Both the glass and the loose cover of a tilting mirror stand on this rail, the lowest member of a frame 211 mm wide.

Datum: the rail's outer (lower) edge at mid-length, and the frame's back.

- Stiles join at 45 degrees and continue this rail's profile.
- Glass: 172 mm wide, 3 mm thick, 3.2 N; lower edge 19.5 mm up, standing on 1.5 mm felt; front face 9.5 mm deep.
- Back panel: 4 mm thick, lower edge 8.4 mm up, front face 5 mm deep; two countersunk 2 x 16 mm screws, 13 mm up, 60 mm either side of the middle.
- Cover: 174 mm wide, 10 mm thick, 1.4 N; lower edge 18 mm up, back face 13.5 mm deep.
- Cover's tongue: 3 mm high, 80 mm long at its tip and 86 mm at its root, from 14.5 to 17.5 mm deep. It must hold in all positions, yet release when the cover's top tips 8 degrees forward.
- Quantity: 200 a year.

The groove for the tongue is the critical feature. It is 3.5 mm deep, so the cover stands on its edge and not on the tongue. It runs from 13.5 to 17.8 mm deep: 0.3 mm of play in front, and 1 mm behind. As the cover tips, the tongue's tip moves back by 3 x sin 8° = 0.4 mm, which that space takes. The groove's ends run out in the cutter's 12.5 mm arc, to about 97 mm at the mouth, and clear the tongue's wider root.

The rail is ash with sawn mitres, routed from the back for glass and panel and then from the face. A lip 4 mm thick and 9 mm high separates glass and cover and hides 7.5 mm of the glass edge. The lower corners stay square in outline. Each has a 4.2 mm slot for a spline, since the mitre needs more than glue. The screw pilots lie beyond the groove's ends.

The part in OpenSCAD (millimetres):

```openscad
// Frame bottom rail.

$fn = 96;

GLUE = 0.2;  // play in glued joints
PLY = 4;  // panels and splines
FRAME = [211, 292];
MEMBER = 18;
FRAME_T = 24;
FRAME_ROUND = 10;
OPENING_ROUND = 6;
BACK_EASE = 2;
BACK_INSET = 8;  // rebate for the back panel
BACK_Z = 5;
LIP_INSET = 27;
LIP_Z = 9.5;
LIP_T = 4;
COVER_Z = LIP_Z + LIP_T;
KEY_DEPTH = 22;  // corner splines
KEY_Z = 8;
SCREW_L = 16;
SCREW_PILOT = 1.4;
SCREW_INSET = 13;
SCREW_ROW = [-60, 60];  // two in each member
PILOT_Z = BACK_Z - PLY + SCREW_L + 0.5;
TONGUE_L = 80;
TONGUE_H = 3;
TONGUE_T = 3;
TONGUE_Z = 1;  // set in from the cover's back, so that it swings in the groove
GROOVE_DEPTH = TONGUE_H + 0.5;
GROOVE_W = TONGUE_Z + TONGUE_T + 0.3;
GROOVE_R = 12.5;  // it runs out in the cutter's arc

length = FRAME[0];
eps = 0.01;

// Quarter circle, counterclockwise from the angle start
function quarter(centre, r, start) = [
    for (i = [0 : $fn / 4])
        let (a = start + i * 360 / $fn)
            centre + r * [cos(a), sin(a)]
];

module profile() {
    polygon(concat(
        quarter([BACK_EASE, BACK_EASE], BACK_EASE, 180),
        [
            [BACK_INSET, 0],
            [BACK_INSET, BACK_Z],
            [MEMBER, BACK_Z],
            [MEMBER, LIP_Z],
            [LIP_INSET, LIP_Z],
            [LIP_INSET, COVER_Z],
            [MEMBER, COVER_Z],
        ],
        quarter([MEMBER - OPENING_ROUND, FRAME_T - OPENING_ROUND], OPENING_ROUND, 0),
        quarter([FRAME_ROUND, FRAME_T - FRAME_ROUND], FRAME_ROUND, 90)
    ));
}

// The rail lies along x, with its outer edge on y = 0
module member() {
    rotate([90, 0, 90])
        linear_extrude(length + 2 * eps, center = true)
            profile();
}

// Mitred ends
module mitres() {
    translate([0, 0, -eps])
        linear_extrude(FRAME_T + 2 * eps)
            polygon([
                [-length / 2 - eps, -eps],
                [length / 2 + eps, -eps],
                [0, length / 2],
            ]);
}

// Corner splines
module keys() {
    for (hand = [-1, 1])
        translate([hand * length / 2, 0, KEY_Z])
            rotate(hand * 45)
                linear_extrude(PLY + GLUE)
                    square([3 * KEY_DEPTH, 2 * KEY_DEPTH], center = true);
}

// Screw pilots, from the back
module pilots() {
    for (x = SCREW_ROW)
        translate([x, SCREW_INSET, 0])
            cylinder(h = PILOT_Z, d = SCREW_PILOT);
}

// Groove for the cover's tongue
module groove() {
    translate([0, MEMBER - GROOVE_DEPTH + GROOVE_R, COVER_Z])
        linear_extrude(GROOVE_W)
            hull()
                for (x = [-TONGUE_L / 2, TONGUE_L / 2])
                    translate([x, 0])
                        circle(r = GROOVE_R);
}

difference() {
    intersection() {
        member();
        mitres();
    }
    keys();
    pilots();
    groove();
}
```
